- Body of a two-finger gripper on a robot arm. One per robot, 12 a year.
- Datum: middle of the rear mounting face; x forward, y across the fingers, mm.
- Hand flange: 43 across; four M3 screws from behind at y ±11.5, z ±14.
- Fingers: 21 thick, on 8 pins at x 27, y ±24. Each pin has 38.4 between its head and clip. The fingers swing outward 28°.
- Drive: a motor shaft of 5 mm enters along x. A worm slides on it, between the fingers' wheels, and fills x 6 to 42 with its two thrust washers, 10 across.
- The worm's thrust, up to 930 N either way, must end in this part.
- Dust and rain; it may strike the ground.

The motor's shaft may not take thrust, so the worm needs a solid face at each end. The palm is a frame: a 6 mm rear wall, two side plates and a front bridge, milled from one 6061-T6 block so that no joint carries the thrust.

The window between wall and bridge is 36.2 mm long, which leaves the worm and washers 0.2 mm of float. It is 22 mm wide, 0.5 mm clear of the fingers on each side. The plates are 8 mm thick and measure 38 mm over both, which leaves each pin 0.4 mm of float between head and clip.

The bridge is only 10 mm wide, as wide as the washer, so that the fingers can swing past it. With its 5.2 mm shaft hole, and taken as a simple 22 mm beam 7.8 mm deep, it sees 930 × 22 / 4 / 48.7 mm³ = 105 MPa. The M3 threads run through the wall into the plates.

CAD program (build123d, mm):

```python
"""Palm."""

from functools import cache
from math import acos, atan2, cos, degrees, dist, radians, sin, tan
from build123d import *

PITCH = {2.5: 0.45, 3: 0.5, 4: 0.7, 5: 0.8, 6: 1, 8: 1.25, 12: 1.5, 16: 1.5, 24: 1.5}  # from 12 on they are gland threads
LEAD_IN = 0.5
SMALL_SET = (1.5, 20, 24, 10, 24)
SMALL_CENTRES = SMALL_SET[2]
PIN_D = 8
PALM_HALF = 19
PALM_BOLTS = [(x, y) for x in (-11.5, 11.5) for y in (-14, 14)]
FINGER_PIVOT = 27
FINGER_HALF = 10.5
WORM_FLOAT = 0.2
X, Y, Z = Vector(1, 0, 0), Vector(0, 1, 0), Vector(0, 0, 1)


def polar(r, angle, centre=(0, 0)):
    return centre[0] + r * cos(radians(angle)), centre[1] + r * sin(radians(angle))


def bearing_of(a, b):
    """The direction from a to b, in degrees."""
    return degrees(atan2(b[1] - a[1], b[0] - a[0]))


def facing(at, way, x=None):
    """A place whose z points along way."""
    return Location(Plane(at, x_dir=x or (Y if abs(Vector(way).X) > 0.9 else X), z_dir=way))


def face_at(way, level, points):
    """Places on the plane across the axis of way at that level; each point gives the other two coordinates."""
    axis = [abs(v) for v in way].index(1)
    return [facing((*p[:axis], level, *p[axis:]), way) for p in points]


def outline(*corners):
    """A polygon through corners (x, y), or (x, y, radius) where they are rounded."""
    turns = []
    for before, here, after in zip(corners[-1:] + corners[:-1], corners, corners[1:] + corners[:1]):
        p = Vector(*here[:2])
        u, v = ((Vector(*q[:2]) - p).normalized() for q in (before, after))
        r, half = sum(here[2:]), acos(max(-1, u.dot(v))) / 2
        turns.append((p + u * r / tan(half), p + (u + v).normalized() * (r / sin(half) - r), p + v * r / tan(half)) if r else (p,))
    edges = [Edge.make_three_point_arc(*t) for t in turns if len(t) == 3]
    edges += [Edge.make_line(a[-1], b[0]) for a, b in zip(turns, turns[1:] + turns[:1]) if (a[-1] - b[0]).length > 1e-6]
    face = Face(Wire(edges))
    return face if face.normal_at().Z > 0 else -face


def band(*circles):
    """The edges of a taut band round circles (x, y, radius), anticlockwise; it passes inside those of negative radius."""
    normals = [bearing_of(a, b) - degrees(acos((a[2] - b[2]) / dist(a[:2], b[:2]))) for a, b in zip(circles, circles[1:] + circles[:1])]
    edges = []
    for k, c in enumerate(circles):
        start, end, following = normals[k - 1], normals[k], circles[(k + 1) % len(circles)]
        turn = (end - start) % 360 if c[2] > 0 else -((start - end) % 360)
        if c[2]:
            edges.append(Edge.make_three_point_arc(*(polar(c[2], start + turn * f, c) for f in (0, 0.5, 1))))
        edges.append(Edge.make_line(polar(c[2], end, c), polar(following[2], end, following)))
    return edges


def wrap(*circles):
    return Face(Wire(band(*circles)))


def oblong(x0, x1, y0, y1, r=0):
    return outline((x0, y0, r), (x1, y0, r), (x1, y1, r), (x0, y1, r))


def slab(face, z0, z1, plane=Plane.XY, mode=Mode.ADD):
    """Extrudes a sketch between two levels of a plane."""
    extrude(plane.offset(z0).location * face, amount=z1 - z0, dir=plane.z_dir, mode=mode)


ACROSS_Y = Plane.XZ


def sink(places, *profile):
    """Cuts a hole of that (diameter, depth) profile down from each place."""
    section = outline((0, 0), *((d / 2, -depth) for d, depth in profile), (0, -profile[-1][1]))
    with Locations(*places):
        add(Solid.revolve(Plane.XZ.location * section, 360, Axis.Z), mode=Mode.SUBTRACT)


def holes(places, d, depth):
    sink(places, (d, 0), (d, depth))


def seats(places, d, depth, through=False):
    """Bores with a lead-in at each open end."""
    end = [(d, depth - LEAD_IN), (d + 2 * LEAD_IN, depth)] if through else [(d, depth)]
    sink(places, (d + 2 * LEAD_IN, 0), (d, LEAD_IN), *end)


def tapped(places, m, depth):
    """Blind threads; the tap drill goes three pitches further."""
    sink(places, (m, 0), (m, depth), (m - PITCH[m], depth), (m - PITCH[m], depth + 3 * PITCH[m]))


FINGER_PIVOTS = [(FINGER_PIVOT, s * SMALL_CENTRES) for s in (1, -1)]
PALM_WALL, PALM_BRIDGE, PALM_END = 6, FINGER_PIVOT + 15 + WORM_FLOAT, FINGER_PIVOT + 23


@cache
def make_palm():
    """The fingers swing between its two plates; the worm bears on the rear wall and on the bridge."""
    gap = FINGER_HALF + 0.5
    side = [(0, -17, 0), (*FINGER_PIVOTS[1], 11), (PALM_END - 4, -6, 4)]
    with BuildPart() as palm:
        slab(wrap(*side, *((x, -y, r) for x, y, r in side[::-1])), -PALM_HALF, PALM_HALF)
        slab(oblong(PALM_WALL, PALM_BRIDGE, -gap, gap, 4.2), -40, 40, ACROSS_Y, Mode.SUBTRACT)
        for y0, y1 in ((-40, -5), (5, 40)):
            slab(oblong(FINGER_PIVOT, PALM_END + 1, -gap, gap), y0, y1, ACROSS_Y, Mode.SUBTRACT)
        seats(face_at(Z, PALM_HALF, FINGER_PIVOTS), PIN_D, 2 * PALM_HALF, through=True)
        holes(face_at(-X, 0, [(0, 0)]), 5.2, PALM_END)
        tapped(face_at(-X, 0, PALM_BOLTS), 3, 8.5)
    return palm.part


result = make_palm()
```
